Design the folding arm for one motor of a small quadcopter, 100,000 a year, dry use. Datum: pivot axis, x outward, y to the left of x, z up from the hinge eye's underside; mm.

It turns on a 9.0 post between faces at z −0.1 and 7.9, 120° clockwise from above. Open, two sprung 45° bumps point along ±y from the post, z 0.6 to 2.2, reaching 5.2 from the axis when free. Body stops, 2.2 high: a rib ending at x −1.5, y 8.2 to 10.2, when open; a block at radius 6.45 to 8, ending at 70°, when folded.

Motor axis: (80, 5). Its three-lobed base has three M1.6 holes on an 11 circle; the bell is 18 across. Motor and propeller stand 15.7 high, and folded must pass under a beam at z 19.3. Three 1.1 leads run to the pivot. A separate cover closes the underside; its foot pushes up 9.3 N at x 82.

Height settles the motor's seat: at z 3.4 the propeller's top comes to 19.1, just under the beam at 19.3. A cup reaches 0.5 mm up round the bell's lower edge, 0.3 mm clear of it, and shields the windings.

The rest is a channel in moulded ABS, open below, so the leads lie inside and the tool needs no slide. The beam is 9 mm wide and 13.6 mm deep with 1.1 mm side walls and a 2.2 mm roof. Near the pivot only the 7.8 mm eye height is free, so the side walls there grow to 2.3 mm. The landing load gives 9.3 N × 73 mm = 680 N·mm on about 53 mm³, or 13 MPa, which ABS carries.

The eye's bore is 9.2 mm. Two pairs of V-grooves, 120° apart, catch the bumps open and folded. A heel beside the eye meets the rib, and a tooth on the eye meets the block, so the stops take the end loads and the bumps only hold the arm there. Low wedges on the motor's seat centre its three-lobed base.

The model, in build123d:

```python
"""Rear left arm."""

import math
from functools import cache
from build123d import *

DRAFT = 1
SHUT_OFF = 3.5  # lean of an opening's edge, where the mould's halves shut on each other
COVE, ROOT_COVE = 0.6, 0.3  # radius inside a corner of two walls, and at the root of a rib or boss
PLAY = 0.1
SEAT_FIT = 0.12
LEAD_IN = 0.3
SMALL_PILOT = 1.1
SMALL_BOSS = 3.2
FOLD = 120
CRANK = 5
EYE_R, TONGUE = 6.1, 7.8
PIVOT_D = 9.2
STOP_H = 2.2
STOP_FROM = 290
STOP_ANGLE = 26
TOOTH_R = 7.6
HEEL_X = -1.5
HEEL_W = 1.3
GROOVE_H = 2.4
GROOVE_DEPTH = 0.5
REAR_ARM = dict(length=80, flare=9, ramp=(19.4, 25.4), ridge=(14.8, 17.8), crest=(-3.7, 2.0), cover=10, screws=(-54, -16, 6.1))
ARM_HALF, ARM_WALL, ARM_LOW, ARM_CREASE, ARM_TOP = 4.5, 1.1, -3.0, 8.2, 10.6
ARM_EDGE_R = 1
NECK_X, NECK_WALL = (4, 19), 2.3  # thicker walls where the arm is shallow
CUP_R, CUP_BORE_R, CUP_TOP, SEAT_Z = 10.35, 9.25, 6.7, 3.4
SEAT_T, NEST_R, NEST_H, COVER_WELL_H = 2.2, 5.4, 0.6, 2.4  # the motor's seat and the wedges on it that locate the base
LEAD_EXIT = [(-5, -8.3), (3, -8.3), (3, -0.7), (-5, -6.5)]  # the channel's mouth, between heel and eye
MOTOR_HOLES_R = 5.5
MOTOR_CLOCK = 38
BEARING_D = 4
UP = (Align.CENTER, Align.CENTER, Align.MIN)


def outline(half):
    """A symmetric outline from its +x half."""
    return [*half, *((-x, y) for x, y in reversed(half))]


def polar(r, angle):
    return r * math.cos(math.radians(angle)), r * math.sin(math.radians(angle))


def slope(angle):
    return math.tan(math.radians(angle))


def figure(points, r=0, inset=0):
    """A polygon, drawn in by inset, with its corners rounded."""
    with BuildSketch() as sketch:
        Polygon(*points, align=None)
        if inset:
            offset(amount=-inset, kind=Kind.INTERSECTION)
        if r:
            fillet(sketch.vertices(), r)
    return sketch.sketch


def prism(sketch, start, end, taper=0, plane=Plane.XY):
    """A sketch extruded along the plane's normal; it narrows toward end by the taper."""
    with BuildPart() as solid:
        with BuildSketch(plane.offset(start)):
            add(sketch)
        extrude(amount=end - start)
        if taper:
            way = plane.z_dir * (end - start)
            draft(solid.faces().filter_by(lambda face: abs(face.normal_at().dot(plane.z_dir)) < 0.1), Plane(plane.offset(start).origin, z_dir=way), taper)
    return solid.part


def across(sketch, x0=-60, x1=60, taper=0):
    """A sketch in (y, z), extruded along x."""
    return prism(sketch, x0, x1, taper, Plane.YZ)


def along(sketch, y0=-110, y1=110, taper=0):
    """A sketch in (x, z), extruded along y."""
    return prism(sketch, -y0, -y1, taper, Plane.XZ)


def pins(places, d, tip, root, taper=0, plane=Plane.XY):
    """Round bosses or cores, d across at the tip and drafted toward the root."""
    radii = (d / 2, d / 2 + abs(root - tip) * slope(taper))
    with BuildPart(plane.offset(min(tip, root))) as solid:
        with Locations(*places):
            if taper:
                Cone(*(radii if tip < root else radii[::-1]), abs(root - tip), align=UP)
            else:
                Cylinder(d / 2, abs(root - tip), align=UP)
    return solid.part


def rounded(width, length, r, at=(0, 0)):
    with BuildSketch() as sketch:
        with Locations(at):
            RectangleRounded(width, length, r) if r else Rectangle(width, length)
    return sketch.sketch


def sector(r, start, size):
    with BuildSketch() as sketch:
        with BuildLine():
            CenterArc((0, 0), r, start, size)
            Polyline(polar(r, start + size), (0, 0), polar(r, start))
        make_face()
    return sketch.sketch


def turned(points):
    """A profile (r, z) revolved about z."""
    with BuildPart() as solid:
        with BuildSketch(Plane.XZ):
            Polygon(*points, align=None)
        revolve()
    return solid.part


def bosses(places, d, tip, root, taper=0):
    """Pins that stand on a flat wall at z = root, with a cove round their foot."""
    r, height = d / 2, tip - root
    foot, way = r + abs(height) * slope(taper), math.copysign(1, height)
    with BuildPart() as boss:
        with BuildSketch(Plane.XZ) as half:
            Polygon((0, -way * LEAD_IN), (foot + COVE, -way * LEAD_IN), (foot + COVE, 0), (foot, 0), (r, height), (0, height), align=None)
            fillet(half.vertices().sort_by_distance((foot, 0))[0], ROOT_COVE)
        revolve()
    return [boss.part.moved(Location((x, y, root))) for x, y in places]


def arm_flanks(arm):
    """From the far side's end round the motor's end to the eye."""
    near, far = ARM_HALF - CRANK, -ARM_HALF - CRANK
    return [(arm["length"], far), (arm["length"], near), (arm["flare"], near), polar(EYE_R - 0.01, 70 if arm["flare"] > 15 else 42)]


def arm_plan(arm, inset=0.0):
    far = -ARM_HALF - CRANK
    with BuildSketch() as plan:
        add(figure([(HEEL_X, far + HEEL_W), (HEEL_X, far), *arm_flanks(arm), (-2, 0), polar(EYE_R - 0.01, 208)], inset=inset))
        if not inset:
            Circle(EYE_R)
    return plan.sketch


def neck_plan(more=0.0):
    return rounded(NECK_X[1] - NECK_X[0] + 2 * more, 30, 0, (sum(NECK_X) / 2, 0))


def neck_channel(arm, less=0.0):
    return figure([(-NECK_WALL, -ARM_HALF - CRANK), *arm_flanks(arm), (-NECK_WALL, EYE_R - 2)], inset=NECK_WALL + less)


@cache
def arm_body(length, flare, ramp, ridge, crest, cover, screws):
    """Beam, eye and motor cup as one solid."""
    side = [(-9, 0), (ramp[0], 0), (ramp[1], ARM_LOW), (length + 1, ARM_LOW), (length + 1, CUP_TOP - 1), (length - 9, CUP_TOP - 1),
            (length - 9.9, CUP_TOP + 0.3), (length - 13.4, ARM_TOP + 0.5), (ridge[1] + 0.6, ARM_TOP + 0.5), (ridge[0], TONGUE), (-9, TONGUE)]
    section = [(y - CRANK, z) for y, z in [(crest[1], ARM_TOP), *outline([(ARM_HALF, ARM_CREASE), (20, ARM_CREASE), (20, -5)]), (crest[0], ARM_TOP)]]
    with BuildPart() as body:
        add(prism(arm_plan(dict(length=length, flare=flare)), ARM_LOW, ARM_TOP + 1, 0.8))
        add(along(figure(side), -20, 20), mode=Mode.INTERSECT)
        add(across(figure(section), -20, 100), mode=Mode.INTERSECT)
        add(turned([(0, ARM_LOW), (CUP_R, ARM_LOW), (CUP_R - 0.15, CUP_TOP - 0.3), (CUP_R - 0.45, CUP_TOP),
                    (0, CUP_TOP)]).moved(Location((length, -CRANK))))
        fillet(body.edges().filter_by(lambda e: e.length > length / 2 and e.center().Z > TONGUE), ARM_EDGE_R)
    return body.part


@cache
def arm_room(length, flare, ramp, ridge, crest, cover, screws):
    """The wire channel and the room under the motor, both open below"""
    low, high, end = TONGUE - ARM_WALL, ARM_CREASE + 0.2, length - CUP_BORE_R + 2
    side = [(-9, -6), (end, -6), (end, SEAT_Z), (end - 0.15, CUP_TOP - 1.1), (length - 11, CUP_TOP - 1.1), (length - 14, high), (ridge[1], high), (ridge[0] + 1, low), (-9, low)]
    arm = dict(length=length, flare=flare)

    def channel(plan, taper):
        with BuildPart() as way:
            add(prism(plan, ARM_LOW - 1, ARM_TOP, taper))
            add(along(figure(side), -20, 20), mode=Mode.INTERSECT)
            fillet(way.edges().filter_by(lambda e: e.center().Z > SEAT_Z + 2 and abs((e % 0.5).Y) < 0.7), COVE)
        return way.part

    with BuildPart() as room:
        add(channel(arm_plan(arm, ARM_WALL), 0.8))
        add(prism(figure(LEAD_EXIT), -0.2, low, SHUT_OFF))
        add(prism(neck_plan(), ARM_LOW - 1, ARM_TOP, -0.6), mode=Mode.SUBTRACT)
        add(channel(neck_channel(arm), 0.6))
        add(pins([(0, 0)], 2 * EYE_R + 0.1, -6, ARM_TOP, 0.8), mode=Mode.SUBTRACT)
        with BuildPart() as under:
            add(pins([(length, -CRANK)], 2 * CUP_BORE_R - 1.1, SEAT_Z - SEAT_T, ARM_LOW, DRAFT))
            fillet(under.faces().sort_by(Axis.Z)[-1].edges(), COVE)
        add(pins([(length, -CRANK)], 2 * CUP_BORE_R + PLAY, ARM_LOW + ARM_WALL, ARM_LOW - 1))
    return room.part


def cover_screws(arm):
    return [(arm["length"] + x, -CRANK) for x in arm["screws"]]


def motor_screws(arm):
    return [(arm["length"] + x, y - CRANK) for x, y in (polar(MOTOR_HOLES_R, MOTOR_CLOCK + 120 * k) for k in range(3))]


def vee(depth):
    """Outline of the detent's bump and of its groove: a right angle that points to +y, so far beyond the bore."""
    apex = PIVOT_D / 2 + depth
    return figure([(0, apex), (-1.5, apex - 1.5), (1.5, apex - 1.5)], 0.3)


def base_plan(more=0.0):
    """The motor's three-lobed base."""
    with BuildSketch() as plan:
        Circle(3.6 + more)
        with PolarLocations(MOTOR_HOLES_R / 2, 3):
            SlotCenterToCenter(MOTOR_HOLES_R, 3.2 + 2 * more)
    return plan.sketch


@cache
def arm_shell(length, flare, ramp, ridge, crest, cover, screws):
    arm = dict(length=length, flare=flare, ramp=ramp, ridge=ridge, crest=crest, cover=cover, screws=screws)
    motor, boss_z = [(length, -CRANK)], ARM_LOW + COVER_WELL_H
    with BuildPart() as shell:
        add(arm_body(**arm))
        add(arm_room(**arm), mode=Mode.SUBTRACT)
        with BuildPart(mode=Mode.SUBTRACT) as cup:
            add(pins(motor, 2 * CUP_BORE_R, SEAT_Z, CUP_TOP + 5, DRAFT))
            fillet(cup.faces().sort_by(Axis.Z)[0].edges(), COVE)
        with BuildSketch(Plane(Location((length, -CRANK, SEAT_Z), MOTOR_CLOCK))):
            Circle(NEST_R)
            add(base_plan(SEAT_FIT / 2), mode=Mode.SUBTRACT)
        extrude(amount=NEST_H)
        add(pins(motor, BEARING_D + 0.6, SEAT_Z - SEAT_T, SEAT_Z), mode=Mode.SUBTRACT)
        add(pins(motor_screws(arm), 1.8, SEAT_Z - SEAT_T, SEAT_Z), mode=Mode.SUBTRACT)
        for x, y in cover_screws(arm):
            add(bosses([(x, y)], SMALL_BOSS - 0.2, boss_z, SEAT_Z - SEAT_T if x > length else ARM_CREASE + 0.2, 0.5))
        add(pins(cover_screws(arm), SMALL_PILOT - 0.05, boss_z + 6, boss_z, 0.5), mode=Mode.SUBTRACT)
        bore = PIVOT_D / 2
        add(prism(sector(TOOTH_R, STOP_FROM - FOLD - STOP_ANGLE, STOP_ANGLE), 0, STOP_H))
        add(turned([(0, 0), (bore + LEAD_IN, 0), (bore, LEAD_IN), (bore - 0.07, TONGUE), (0, TONGUE)]), mode=Mode.SUBTRACT)
        grooves = [prism(vee(GROOVE_DEPTH), 0, GROOVE_H).rotate(Axis.Z, turn - fold) for turn in (0, 180) for fold in (0, FOLD)]
        add(grooves, mode=Mode.SUBTRACT)
    return shell.part


def make_rear_right_arm():
    return arm_shell(**REAR_ARM)


piece = make_rear_right_arm()
plane = Plane.XZ

with BuildPart() as twin:
    add(piece)
    mirror(about=plane, mode=Mode.REPLACE)

result = twin.part
```
